Driven with 2 N·m at 1,450 rpm, this part carries the two vanes of a vacuum pump's first stage and drives the second stage behind it. With the front plate's inner face as datum, the rear plate stands at 50 mm; both have 18 mm plain bearings on the shaft axis, the front one 7.7 mm long with a 3 mm oil hole centred 4 mm ahead of the face, from which the journal's play meters oil into the chamber, and a seal's lip running 11.2 mm ahead of the face, and the chamber between them is a 50.5 mm bore centred 5.7 mm below the axis. The vanes are 5.9 x 23 x 49.9 mm, floating crosses with tongues 3.94 mm wide and 3 high reach to 14.3 mm ahead of the datum and 55.3 mm behind it, the rear one with a 3.5 mm pilot to 53.3 mm, gas loads each journal with about 100 N, oil is at 70 to 90 °C, and 3,000 are needed a year.

The chamber's top lies 25.25 − 5.7 = 19.55 mm above the axis, so a 39 mm body leaves 0.05 mm for oil to seal. The body is 49.94 mm long, which gives 0.03 mm at each plate.

A vane at the top reaches 3.5 mm past the axis, so the 6 mm slot goes right through and the two halves hold together only at the journals. That asks for one piece of steel. 42CrMo4 is turned, slotted, nitrided and ground, which gives hard faces to the journals, the seal's track and the slots. The vane slot runs 0.2 mm into each journal, so the plates alone guide the vanes' ends.

The journals are 17.96 mm, with 0.04 mm of play. The front one is 17 mm long, which puts the floor of its 3.2 mm deep drive slot 2.6 mm beyond the seal's lip. The rear one is 8 mm long and stops 0.3 mm short of the cross's body. Its 3.8 mm centre hole takes the pilot. Both drive slots are 4 mm wide and open at the end, so they can be cut straight across.

If the journals met the body's end faces in a plain corner, the grinding wheel would leave a radius of about 0.2 mm there. With 0.03 mm at the plate and 0.02 mm round the journal, that radius would reach 0.08 mm into the square edge of each plate's bore and jam the rotor. So each journal has an undercut at its root, 0.5 mm wide and 0.2 mm deep, that also runs 0.1 mm into the end face and tapers out 0.3 mm up it, beyond the wheel's radius. It is no wider, because only 4 − 1.5 = 2.5 mm of journal between the front bearing's oil hole and the chamber meters the oil, and the undercut leaves 2 mm of that.

The model, in CadQuery:

```python
"""High rotor."""

from math import radians, tan
import cadquery as cq


def slope(length, angle):
    return length * tan(radians(angle))


ROTOR_D = 39
JOURNAL_D = 18
JOURNAL_L = 8
GAP = 0.03
PLAY = 0.04
NOSE_L = 17
HIGH_L = 50
VANE_T = 6
SLOT_RELIEF = 0.2
UNDERCUT_W = 0.5
UNDERCUT_DEEP = 0.2
UNDERCUT_FACE_DEEP = 0.1
UNDERCUT_FACE_H = 0.3
DRIVE_SLOT_W = 4
DRIVE_SLOT_DEEP = 3.2
PILOT_D = 3.5
PILOT_L = 2


def turned(points):
    """A solid of revolution about z."""
    return cq.Workplane("XZ").polyline(points).close().revolve(360, (0, 0, 0), (0, 1, 0))


def drill(z, d, depth):
    return turned([(0, z), (d / 2, z), (d / 2, z - depth), (0, z - depth - slope(d / 2, 20))])


def drive_slot(z):
    return cq.Workplane("XY", origin=(0, 0, z)).box(DRIVE_SLOT_W, JOURNAL_D + 1, DRIVE_SLOT_DEEP, centered=(True, True, False))


def undercut(r, face, way):
    """Clears the grinding wheel's corner at a journal's root; way is the journal's direction from the end face."""
    start, floor = face + way * UNDERCUT_W, r - UNDERCUT_DEEP
    return [(r, start), (floor, start), (floor, face - way * UNDERCUT_FACE_DEEP), (r + UNDERCUT_FACE_H, face)]


def rotor_outline(length, front, rear):
    r, end = (JOURNAL_D - PLAY) / 2, length + rear
    return [(0, end), (r - 0.4, end), (r, end - 1), *undercut(r, length - GAP, 1), (ROTOR_D / 2, length - GAP), (ROTOR_D / 2, GAP), *undercut(r, GAP, -1)[::-1], (r, 1 - front), (r - 0.4, -front), (0, -front)]


length = HIGH_L
front = NOSE_L
rear = JOURNAL_L

# the slot runs on into the journals, so that only the plates guide the vanes' ends
vane_slot = cq.Workplane("XY", origin=(0, 0, length / 2)).box(ROTOR_D + 1, VANE_T, length + 2 * SLOT_RELIEF)

result = (
    turned(rotor_outline(length, front, rear))
    .cut(vane_slot)
    .cut(drive_slot(-front))
    .cut(drive_slot(length + rear - DRIVE_SLOT_DEEP))
    .cut(drill(length + rear, PILOT_D + 0.3, DRIVE_SLOT_DEEP + PILOT_L))
)
```
